At the closed end of a robot's elbow shaft, a tapered roller bearing must be held on the shaft and pressed inward against its shims.

- The bearing's inner ring has a 65 mm bore. Its outer face is the datum.
- That face is the ring's wide end, about 84 mm across, and its edge at the bore is rounded by 1.5 mm. The cage lies 2 mm behind it.
- The shaft ends 1.5 mm below the datum and has a central M12 thread, 24 mm deep.
- A fixed cap covers the end. It leaves a room 97 mm across and 11.5 mm high above the datum.
- Clamping force: 20 kN, steady, with the arm's rocking on top.
- It must come off when the bearing is set or renewed.
- It runs in grease.
- Annual need: 400.

Height decides this piece. Under the cap there are 11.5 mm, and an M12 cap screw's head alone is 12 mm high. So the piece is a disc 10 mm thick with a countersink, and the screw ends flush.

The outside is 73 mm. The ring's face would take a wider disc, but this one reaches well past the rounded edge of the bore: from 68 mm to the disc's own chamfer at 71.8 mm there are 417 mm² of seat, which 20 kN presses with 48 MPa. The shaft stops 1.5 mm short, so the disc presses on the ring and never on the shaft's end.

The disc bends between screw head and ring. Across a diameter, 20 kN gives 20,000 / π × 23.5 mm = 150 N m. With the countersink taken off, about 53 mm of width by 10 mm carries it at 170 MPa. C45 steel takes that with margin. It is turned from bar with the countersink in the same chucking; the hole is 13.5 mm.

The model, in OpenSCAD:

```openscad
// Elbow end plate.

$fn = 144;

LEAD = 0.6;  // lead-in chamfer
CLEAR = 13.5;  // M12
SINK = 2.24;  // ISO 10642 head over thread diameter

diameter = 73;
thickness = 10;

sink = SINK * 12 / 2;
hole = CLEAR / 2;

rotate_extrude()
    polygon([
        [hole, 0],
        [diameter / 2 - LEAD, 0],
        [diameter / 2, LEAD],
        [diameter / 2, thickness - 1],
        [diameter / 2 - 1, thickness],
        [sink, thickness],
        [hole, thickness - sink + hole]
    ]);
```
